The rotating top of a drone's outrunner motor joins three things: the magnet ring, the shaft and an anticlockwise propeller. Measured up from the ring's top edge, the ring has a 37.5 mm bore, in which the magnets begin 2.2 mm below that edge, and is 40 mm outside, the 4.02 mm shaft rises 6.7 mm from a 5.4 mm collar at zero, and the propeller's underside lies at 8.7 mm, with a 6.2 mm bore, a driving recess 3 mm deep (9.3 mm across, flats 7.15 mm apart) and a right-hand M6 nut that bears 7 mm above that underside. It passes 0.23 N·m at most and 10 N of upward pull at 7,200 rpm, must let cooling air out of the windings below, and is made 4,000 times a year.

Runout matters most at 7,200 rpm, so the part is turned from 6061-T6 bar, then milled and anodised. Magnet seat, shaft bore and stud share one axis.

A spigot 2 mm deep with a 1 mm wall centres the ring for bonding. The shaft is pressed into a blind 4 mm bore that ends near the propeller seat, so the threaded part of the stud stays solid. The press carries the 10 N pull but no drive torque, which goes from ring to propeller through the bell itself.

Six windows between 3 mm spokes let the air out. The spokes thicken from about 1.9 mm at the rim to 3.8 mm at the hub.

The propeller sits on a 14 mm face. Above it a 9 mm boss, 2.8 mm high, has two flats 7 mm apart. Each flat pushes about 1.9 mm off centre, so 0.23 N·m takes 0.23/(2 × 0.0019) = 61 N, a mean of about 8 MPa on the hub. The M6 stud rises 14 mm above the seat.

The model, in CadQuery:

```python
"""Motor bell. z = 0 is the motor's mounting face; the ring's top edge, from which the brief measures, lies at z = 17.3."""

import math
import cadquery as cq

GLUE = 0.04
BELL_D = 40
RING_BORE = 37.5
RING_TOP = 17.3
SPIGOT_LOW = 15.3
BELL_BORE = 35.5
SEAT_D, SEAT_Z, DRIVE_TOP = 14, 26, 28.8
CCW, CW = 1, -1  # the hand of a rotor, and of its thread: the propeller's drag tightens the nut
DRIVE = {CCW: (9, 7), CW: (10, 6.4)}  # diameter and flats: a propeller seats only on a bell of its own hand
STUD_D = 6
STUD_TOP = 40
SHAFT_D = 4
SHAFT_HOLE_TOP = 25.5
WINDOWS, WINDOW_FROM, WINDOW_TO, SPOKE, WINDOW_CORNER = 6, 9, 17.5, 3, 1.8
CHAMFER = 0.3
SPIGOT_R = (RING_BORE - GLUE) / 2
BELL_UNDER = [(SPIGOT_R - CHAMFER, SPIGOT_LOW), (SPIGOT_R, SPIGOT_LOW + CHAMFER), (SPIGOT_R, RING_TOP), (BELL_D / 2, RING_TOP)]
BELL_CROWN = [(BELL_D / 2, RING_TOP + 1.2), (BELL_D / 2 - 0.6, RING_TOP + 1.8), (WINDOW_TO + 0.5, RING_TOP + 1.8), (WINDOW_FROM - 1, RING_TOP + 4), (SEAT_D / 2, RING_TOP + 4.6), (SEAT_D / 2, SEAT_Z)]
BELL_OVER = {hand: [*BELL_CROWN, (d / 2, SEAT_Z), (d / 2, DRIVE_TOP - CHAMFER), (d / 2 - CHAMFER, DRIVE_TOP), (STUD_D / 2, DRIVE_TOP), (STUD_D / 2, STUD_TOP - 0.7), (STUD_D / 2 - 0.7, STUD_TOP)]
             for hand, (d, _) in DRIVE.items()}


def turned(profile):
    """A solid of revolution about z from its half section (r, z)."""
    return cq.Workplane("XZ").polyline(profile).close().revolve(360, (0, 0, 0), (0, 1, 0))


def bell_window():
    """One window between two spokes, about +x."""
    def corner(r):
        angle = math.pi / WINDOWS - math.asin(SPOKE / 2 / r)
        return r * math.cos(angle), r * math.sin(angle)

    (xi, yi), (xo, yo) = corner(WINDOW_FROM), corner(WINDOW_TO)
    return (
        cq.Workplane("XY", origin=(0, 0, RING_TOP))
        .moveTo(xi, -yi)
        .lineTo(xo, -yo)
        .threePointArc((WINDOW_TO, 0), (xo, yo))
        .lineTo(xi, yi)
        .threePointArc((WINDOW_FROM, 0), (xi, -yi))
        .close()
        .extrude(SEAT_Z - RING_TOP)
        .edges("|Z")
        .fillet(WINDOW_CORNER)
    )


hand = CCW

point, (drive, flats) = 1.9 * math.tan(math.radians(20)), DRIVE[hand]
hollow = [(0, STUD_TOP), (0, SHAFT_HOLE_TOP + point), (1.9, SHAFT_HOLE_TOP), (1.9, SHAFT_HOLE_TOP - 0.7), (SHAFT_D / 2, SHAFT_HOLE_TOP - 0.7), (SHAFT_D / 2, RING_TOP + CHAMFER),
          (SHAFT_D / 2 + CHAMFER, RING_TOP), (BELL_BORE / 2, RING_TOP), (BELL_BORE / 2, SPIGOT_LOW)]
bell = turned([*BELL_UNDER, *BELL_OVER[hand], *hollow])

window = bell_window()
for i in range(WINDOWS):
    bell = bell.cut(window.rotate((0, 0, 0), (0, 0, 1), i * 360 / WINDOWS))

# two flats drive the propeller
bell = bell.cut(
    cq.Workplane("XY", origin=(0, 0, SEAT_Z))
    .rarray(1, flats + drive, 1, 2)
    .rect(drive, drive)
    .extrude(DRIVE_TOP - SEAT_Z)
)

result = bell
```
